- Front frame of an upright 15.6 inch touch display on a robot's back. It closes the housing and carries the display.
- Datum: centre of the display; x across, z up.
- Housing mouth, inside: 1.6 mm within a smooth curve, the same left and right, through (0, -217), (91, -216), (142, -211), (160, -191), (165, -132), (166, -30), (164, 72), (159, 173), (150, 242), (131, 264), (80, 269), (0, 270).
- Display: 216 x 366 mm, picture about 194 x 345, 0.95 kg, 8 W. M4 threads at x ±116, z ±150, in tabs flush with its front.
- Housing posts: M4, at (±147, -64), (±142, 149) and (±54, 244). They end 3 mm below the housing's edge.
- Touched all day; taken off from outside to change the display.
- White, to match painted ABS.
- 100 a year.

The display's front and the posts lie in one plane, so the bezel can be a flat plate. I mill it from 3 mm ABS sheet; a laser would melt the edges and give off hydrogen cyanide. It then fills the 3 mm above the posts and ends flush with the housing. A flat part needs no forming tool, and ABS takes the same paint as its neighbour.

The outline is the housing's curve drawn in by 1.9 mm, which leaves about 0.3 mm all round. The window is 198 x 348 mm. It shows the whole picture with 1.5 to 2 mm to spare and laps 9 mm over the display's edge.

Eight screws hold the bezel to the posts and four hold the display to the bezel, all through 4.5 mm holes that absorb small errors. With the eight out, bezel and display come away together. Two upright slots of 4 x 100 mm are cut at each side, to let out the display's heat.

Two of the eight holes, at (±142, -150), are there because the screen is touched all day. The display's lower screws sit 86 mm below the posts at z -64. Held only by those, the 64 x 3 mm strip of ABS (2,200 MPa) bends by about 3 mm under a firm press of 10 N at the foot of the picture, about 5 N a side. The new holes are level with the display's screws and 26 mm outside them; over that distance even a strip no wider than a post, 10 mm, bends by only 0.6 mm. I ask the housing's designer for the two posts behind them: M4 and 10 mm thick like the others, ending 3 mm below the housing's edge, each with a 4.5 mm hole for its screw in the housing's back.

The model, in build123d:

```python
"""Rear bezel. The display's centre is at x = 0, z = 648; z is up, y points out of the robot's back, and the front face lies at y = 242."""

from build123d import *

SIDES = (-1, 1)  # left and right, seen from the robot's front
CLEAR = {2: 2.4, 3: 3.4, 4: 4.5, 5: 5.5}  # clearance holes, ISO 273 medium
WALL = 3  # thickness of the ABS sheet
PACK = [(0, 431), (91, 432), (142, 437), (160, 457), (165, 516), (166, 618), (164, 720), (159, 821), (150, 890), (131, 912), (80, 917), (0, 918)]
PACK_Y = 185
PACK_DEPTH = 57
PACK_SCREWS = [(s * x, z) for s in SIDES for x, z in ((142, 498), (147, 584), (142, 797))]  # the lowest pair backs the display's lower screws
SPINE_SCREWS = [(-54, 892), (54, 892)]
DISPLAY, DISPLAY_Z, DISPLAY_HOLES = (216, 366, 16), 648, (232, 300)  # 15.6 inch, upright
CUT = Mode.SUBTRACT
Y = Vector(0, 1, 0)
Z = Vector(0, 0, 1)


def grid(a, b, at=(0, 0)):
    return [(at[0] + i * a / 2, at[1] + j * b / 2) for i in SIDES for j in SIDES]


def rod(d, at, way, length):
    return Solid.make_cylinder(d / 2, length, Plane(at, z_dir=way))


def facing(at, way):
    return Plane(at, z_dir=way).location


def bore(d, places, depth, above=0):
    """Holes into the part being built, against the z of each place."""
    add([at * rod(d, (0, 0, above), -Z, depth + above) for at in places], mode=CUT)


def on_y(points, y, way=1):
    return [facing((x, y, z), Y * way) for x, z in points]


def prism(wire, y0, y1):
    return Solid.extrude(Face(wire).moved(Pos(0, y0, 0)), (0, y1 - y0, 0))


def symmetric(half, grow=0):
    """A closed curve in the front plane from its right half, grown all round."""
    curve = Edge.make_spline([Vector(x, 0, z) for x, z in half + [(-x, z) for x, z in half[-2:0:-1]]], periodic=True)
    out = grow if half[0][1] > half[-1][1] else -grow
    stretches = [[k / 72 for k in range(first, first + 7)] for first in range(0, 72, 6)]
    return Wire([Edge.make_spline([curve @ t + (curve % t).cross(Y) * out for t in ts], [curve % ts[0], curve % ts[-1]]) for ts in stretches])


def window(w, z0, z1, r, x=0):
    """A rounded rectangle in the front plane."""
    with BuildSketch(Plane.XZ, mode=Mode.PRIVATE) as s:
        with Locations((x, (z0 + z1) / 2)):
            if 2 * r < w:
                RectangleRounded(w, z1 - z0, r)
            else:
                SlotOverall(z1 - z0, w, rotation=90)
    return s.sketch.face().outer_wire()


BEZEL_Y = PACK_Y + PACK_DEPTH

with BuildPart() as p:
    add(prism(symmetric(PACK, 1.1 - WALL), BEZEL_Y - WALL, BEZEL_Y))
    add(prism(window(DISPLAY[0] - 18, DISPLAY_Z - DISPLAY[1] / 2 + 9, DISPLAY_Z + DISPLAY[1] / 2 - 9, 3), PACK_Y, BEZEL_Y), mode=CUT)
    bore(CLEAR[4], on_y(PACK_SCREWS + SPINE_SCREWS + grid(*DISPLAY_HOLES, (0, DISPLAY_Z)), BEZEL_Y), WALL)
    add([prism(window(4, 640, 740, 4, x), PACK_Y, BEZEL_Y) for x in (-146, -136, 136, 146)], mode=CUT)

result = p.part
```
